This is the earthed body of a rack power unit, 437 mm wide, 254 deep and 43.65 high at most, including the painted 1.2 mm cover below; x runs from mid-width, y back from the front, z up from the underside. The front takes six outlets (bare windows 29.7 x 37.3, R5.5) at x -86.8, -28.4, 14.8, 73.2, 116.4 and 174.8, z 22.25; breaker necks (10, flats 8.8, bodies 22 x 10.4) at x -57.6, 44 and 145.6, z 8.4 and 27.4; a cord bushing (finished hole 22.2 x 20.4) at x -195, z 22.25; and M4 tray screws at x -111 and 199, z 11.25 and 33.25. Each side takes M4 screws at y 27, 70.5, 114 and 157.5, z 22.25. M3 cover screws stand at x -171, -11 and 190, y 6.5 and 247.5, and at x ±212, y 84.5 and 169.5. Outlets and breakers are pushed with 100 N; 4,000 a year.

One sheet of 1.2 mm DC01, turret punched, folded and powder coated, gives the top, four walls and inward flanges without a press die. The flanges are 13 mm wide, so the M3 threads sit on their middle. Those at the sides are 190 mm long, which leaves the brake's punch a way out, and reliefs 1.5 mm wide part their ends from the wall.

Plain sheet would give an M4 screw under two turns. Collars 1.3 mm high inside bring that to about three, and the M3 collars are 1.2 mm high.

The windows end 0.6 mm from the bends, so they are punched small and shaved to size after folding. The lower breaker holes are also cut then.

Cut-outs allow for 0.07 mm of paint on each edge. The upper breaker holes are 10.5 mm with flats at 9.3 mm, which stop the necks turning. The lower holes are round, because the front flange lies 0.8 mm under those breaker bodies and stops them instead.

The part in CadQuery (millimetres):

```python
"""Chassis."""

import cadquery as cq

WIDTH, DEPTH, HEIGHT = 437, 254, 43.3  # 43.6 high with its paint; a 19 inch rack allows 450 x 43.65 in 1U
SHEET, BEND_R, COVER_T = 1.2, 0.6, 1.2
FLANGE, SIDE_FLANGE_L, RELIEF_W, RELIEF_H = 13, 190, 1.5, 3.2  # turned in under the walls
CORNER = SHEET + BEND_R
MID_Z = (HEIGHT + COVER_T) / 2
COVER_SCREW = 3
SCREW_INSET, SCREW_SPAN = 6.5, 85  # the rear row repeats the front one
SCREW_X = (-171, -11, 190)
COVER_SCREWS = [(x, y) for y in (SCREW_INSET, DEPTH - SCREW_INSET) for x in SCREW_X] + [
    (i * (WIDTH / 2 - SCREW_INSET), (DEPTH + j * SCREW_SPAN) / 2) for i in (-1, 1) for j in (-1, 1)]
MOUNT_THREAD = 4  # for the rack brackets and the cord tray, which are not fitted
BRACKET_Y = [27 + 43.5 * i for i in range(4)]  # the left row repeats the right one
COLLARS = {COVER_SCREW: 1.2, MOUNT_THREAD: 1.3}  # height of each tapped collar inside the wall
COLLAR_MOUTH = 0.3
GROUP_MID, GROUP_PITCH, OUTLET_OFFSET = 44, 101.6, 29.2
GROUP_X = [GROUP_MID + i * GROUP_PITCH for i in (-1, 0, 1)]
OUTLET_X = [x + side * OUTLET_OFFSET for x in GROUP_X for side in (-1, 1)]
BREAKER_Z = (27.4, 8.4)  # the upper one feeds the left outlet
BREAKERS = [(x, z) for x in GROUP_X for z in BREAKER_Z]
UPPER_BREAKERS, LOWER_BREAKERS = BREAKERS[::2], BREAKERS[1::2]
TRAY_SPAN, TRAY_RISE = 310, 22
TRAY_HOLES = [(GROUP_MID + i * TRAY_SPAN / 2, MID_Z + j * TRAY_RISE / 2) for i in (-1, 1) for j in (-1, 1)]
WINDOW_W, WINDOW_H, WINDOW_R = 29.7, 37.3, 5.5  # all cut-outs leave room for the powder coat
NECK_HOLE, NECK_HOLE_FLATS = 10.5, 9.3
CORD_X = -195
CORD_HOLE, CORD_HOLE_FLATS = 22.4, 20.6


def flatted(points, d, flats):
    """Punches for flatted holes in the front wall."""
    front = cq.Workplane("XZ").pushPoints(points)
    return front.circle(d / 2).extrude(-SHEET).intersect(front.rect(d, flats).extrude(-SHEET))


def collar_places(thread):
    """Where the tapped holes of one size open on the outer faces of the chassis."""
    if thread == COVER_SCREW:
        return [(cq.Workplane("YX", origin=(0, 0, COVER_T)), [(y, x) for x, y in COVER_SCREWS])]
    return [
        (cq.Workplane("XZ"), TRAY_HOLES),
        (cq.Workplane("YZ", origin=(WIDTH / 2, 0, 0)), [(y, MID_Z) for y in BRACKET_Y]),
        (cq.Workplane("ZY", origin=(-WIDTH / 2, 0, 0)), [(MID_Z, y) for y in BRACKET_Y]),
    ]


middle = cq.Workplane(origin=(0, DEPTH / 2, MID_Z))
bottom = cq.Workplane(origin=(0, DEPTH / 2, COVER_T))

# top, front and rear, with their flanges
chassis = (
    middle.box(WIDTH - 2 * CORNER, DEPTH, HEIGHT - COVER_T)
    .edges("|X").fillet(CORNER)
    .faces("|X").shell(-SHEET)
    .cut(bottom.box(WIDTH, DEPTH - 2 * FLANGE, 2 * SHEET))
)

# front and rear cover the edges of the sides
chassis = chassis.union(
    middle.rarray(1, DEPTH - SHEET, 1, 2).box(WIDTH, SHEET, HEIGHT - COVER_T - 2 * CORNER)
)

sides = (
    middle.box(WIDTH, DEPTH - 2 * CORNER, HEIGHT - COVER_T)
    .edges("|Y and >Z").fillet(CORNER)
    .faces("|Y or <Z").shell(-SHEET)
)
chassis = chassis.union(sides)

# reliefs for the side flanges, which end where the punch must pass
reliefs = (
    cq.Workplane("YZ", origin=(0, DEPTH / 2, COVER_T))
    .rect(SIDE_FLANGE_L, 2 * CORNER)
    .extrude(WIDTH / 2, both=True)
    .rarray(SIDE_FLANGE_L + RELIEF_W, 1, 2, 1)
    .slot2D(2 * RELIEF_H, RELIEF_W, 90)
    .extrude(WIDTH / 2, both=True)
)
chassis = chassis.cut(reliefs)

side_flanges = (
    cq.Workplane(origin=(0, DEPTH / 2, (COVER_T + MID_Z) / 2))
    .box(WIDTH, SIDE_FLANGE_L, MID_Z - COVER_T)
    .edges("|Y and <Z").fillet(CORNER)
    .faces("|Y or >Z").shell(-SHEET)
    .cut(bottom.box(WIDTH - 2 * FLANGE, DEPTH, 2 * SHEET))
)
chassis = chassis.union(side_flanges)

windows = (
    cq.Workplane("XZ")
    .pushPoints([(x, MID_Z) for x in OUTLET_X])
    .rect(WINDOW_W, WINDOW_H)
    .extrude(-SHEET)
    .edges("|Y").fillet(WINDOW_R)
)
# the flange keeps these from turning
lower_holes = cq.Workplane("XZ").pushPoints(LOWER_BREAKERS).circle(NECK_HOLE / 2).extrude(-SHEET)
chassis = (
    chassis.cut(windows)
    .cut(flatted(UPPER_BREAKERS, NECK_HOLE, NECK_HOLE_FLATS))
    .cut(lower_holes)
    .cut(flatted([(CORD_X, MID_Z)], CORD_HOLE, CORD_HOLE_FLATS))
)

for thread, height in COLLARS.items():
    for wall, points in collar_places(thread):
        collars = wall.pushPoints(points).circle((thread + SHEET) / 2).extrude(-(SHEET + height))
        chassis = (
            chassis.union(collars)
            .copyWorkplane(wall)
            .pushPoints(points)
            .cskHole(thread, thread + 2 * COLLAR_MOUTH, 90, SHEET + height)
        )

result = chassis
```
